Design the hub that joins a motor's magnet ring to a ball screw. It turns at up to 1,200 rpm with 0.09 N·m at peak, and it also passes the screw's thrust, up to 450 N, into the bearings below.

Heights are from the strut's lower hinge. The screw's journal is 6.006 mm. The upper bearing's inner ring ends at 42 and is 8.9 mm across; its outer ring must not be touched. A fixed lip with a 12.6 mm bore surrounds the shaft from 42 to 43.5. The magnet ring has an 11 mm bore and sits from 44 to 51. It is bonded on, from below. The screw has a collar, 9 mm across with two flats 8 mm apart, whose underside lies at 52. A nut under the bearings pulls that collar down. A fixed cover begins at 54.

The rotor has to come off again for service. 1,200 a year.

The hub is squeezed between screw collar and bearing, so its length sets the rotor's place and no other fastening is needed. It is turned from stainless 303, with bore, nose and magnet seat in one chucking so that they run true.

The bore is 6.03 mm and slides onto the journal. The nose is 8.5 mm across: it stays on the inner ring and clears the lip by 2 mm all round. The screw's 450 N puts 450 / 28 mm² = 16 MPa on it, and the nut's clamp comes on top. With 1,000 N of clamp, for example, it sees up to 1,450 / 28 mm² = 52 MPa, still far below the 200 MPa or so at which 303 yields.

The magnet seat is 10.97 mm, which leaves 0.03 mm for the bond, and a 13 mm shoulder sets the ring's height. A slot 8.05 mm wide and 1 mm deep in the top takes the collar's flats, so torque doesn't rest on friction alone. The top ends at 53, 1 mm below the cover.

The model, in CadQuery:

```python
"""Rotor hub."""

import cadquery as cq

PLAY = 0.03  # of the bonded magnet seat
LEAD_IN = 0.3  # at the bore's upper mouth and the magnet seat's lower edge
SPINDLE_BEARING = (6, 15, 5)
SPINDLE_Z = 32
LIP_Z = SPINDLE_Z + 2 * SPINDLE_BEARING[2]
STACK_Z = 44
STACK_L = 7
ROTOR_BORE = 11
HUB_BORE, HUB_NOSE_D, HUB_COLLAR, HUB_SLOT = 6.03, 8.5, (13, 2), (8.05, 1)  # it slides on, the lock nut clamps it, and its slot takes the screw's flats

HUB_R, HUB_SHOULDER = (ROTOR_BORE - PLAY) / 2, STACK_Z + STACK_L
HUB_TOP = HUB_SHOULDER + HUB_COLLAR[1]
SCREW_SHOULDER = HUB_TOP - HUB_SLOT[1]
HUB_OUTSIDE = [(HUB_NOSE_D / 2, LIP_Z), (HUB_NOSE_D / 2, STACK_Z), (HUB_R - LEAD_IN, STACK_Z), (HUB_R, STACK_Z + LEAD_IN), (HUB_R, HUB_SHOULDER), (HUB_COLLAR[0] / 2, HUB_SHOULDER), (HUB_COLLAR[0] / 2, HUB_TOP)]

slot = cq.Workplane("XY", origin=(0, 0, SCREW_SHOULDER)).box(HUB_COLLAR[0] + 1, *HUB_SLOT, centered=(True, True, False))

hub = (
    cq.Workplane("XZ")
    .polyline([*HUB_OUTSIDE, (HUB_BORE / 2, HUB_TOP), (HUB_BORE / 2, LIP_Z)])
    .close()
    .revolve(360, (0, 0), (0, 1))
    .cut(slot)
    .edges(cq.selectors.RadiusNthSelector(0))
    .edges(">Z")
    .chamfer(LEAD_IN)
)

result = hub
```
